Design the small wheel of a 3:1 spur stage in a knee joint. For now it idles, at up to 200 rpm, as the wearer walks; a motor may drive its shaft later, with a torque not yet known.

Everything is measured from the pinion's axis and the middle of the gear's width. The mating gear is a toothed sector of a 60-tooth wheel, module 2.75, pressure angle 20°, is 18 mm wide, and turns 110 mm away. It is printed, so allow 0.4 mm of backlash at the pitch circle; the gear's teeth are thinned by 0.2 mm for their half of it. The housing's walls lie 10 mm to each side, and a frame part passes at radius 31.75. The shaft is 10 mm across with one flat, 4 mm from the axis. The wheel must not slip on it. Dry, indoor running without grease; four are needed a year.

A 3:1 ratio against 60 teeth gives 20 teeth, and 2.75 × (60 + 20)/2 = 110 mm confirms the centres. Twenty teeth at 20° need no undercut. The tips are 60.5 mm across and clear the frame by 1.5 mm.

I print it flat in PLA, with solid teeth. Cutting four steel or acetal gears a year would cost more, and an idling wheel doesn't need them. The teeth are 4.1 mm thick at the pitch circle, thinned for the backlash. The width is 18 mm like the gear's, which leaves 1 mm to each wall.

The bore copies the shaft's flat, so no key is needed, and is 0.08 mm under size to grip. Six 10 mm holes at radius 14 save weight and leave at least 4 mm of web everywhere. Before a motor is fitted, the teeth must be tested at its torque.

CAD program (build123d, mm):

```python
"""Pinion."""

import math
from build123d import *

PINION_GRIP = 0.08
MODULE = 2.75
PINION_TEETH = 20
PRESSURE_ANGLE = 20
BACKLASH = 0.4
GEAR_T = 18
WEB_HOLE_D, WEB_HOLE_R, WEB_HOLES = 10, 14, 6  # in the pinion
SHAFT_D = 10
SHAFT_FLAT = 4


def polar(radius, angle):
    return radius * math.cos(math.radians(angle)), radius * math.sin(math.radians(angle))


def flatted(d, flat):
    """A round section with one flat, toward +y."""
    with BuildSketch() as section:
        Circle(d / 2)
        with Locations((0, flat)):
            Rectangle(d, d, align=(Align.CENTER, Align.MIN), mode=Mode.SUBTRACT)
    return section.sketch


def tooth(count):
    """One involute tooth of a wheel with that many, along +x."""
    pitch, angle = MODULE * count / 2, math.radians(PRESSURE_ANGLE)
    base, root, tip = pitch * math.cos(angle), pitch - 1.25 * MODULE, pitch + MODULE
    start = max(base, root)

    def flank(radius):
        roll = math.acos(min(base / radius, 1))
        return polar(radius, math.degrees((math.pi * MODULE - BACKLASH) / (4 * pitch) + math.tan(angle) - angle - math.tan(roll) + roll))

    upper = [flank(start + (tip - start) * k / 5) for k in range(6)]
    lower = [(x, -y) for x, y in upper]
    with BuildSketch() as one:
        with BuildLine():
            Spline(*upper)
            Line(upper[-1], lower[-1])
            Spline(*lower)
            Polyline(lower[0], (root - MODULE / 2, lower[0][1]), (root - MODULE / 2, upper[0][1]), upper[0])
        make_face()
    return one.sketch


with BuildPart() as pinion:
    with BuildSketch():
        Circle(MODULE * (PINION_TEETH / 2 - 1.25))
        with PolarLocations(0, PINION_TEETH, 180 / PINION_TEETH):
            add(tooth(PINION_TEETH))
        add(flatted(SHAFT_D - PINION_GRIP, SHAFT_FLAT), mode=Mode.SUBTRACT)
        with PolarLocations(WEB_HOLE_R, WEB_HOLES):
            Circle(WEB_HOLE_D / 2, mode=Mode.SUBTRACT)
    extrude(amount=GEAR_T / 2, both=True)

result = pinion.part
```
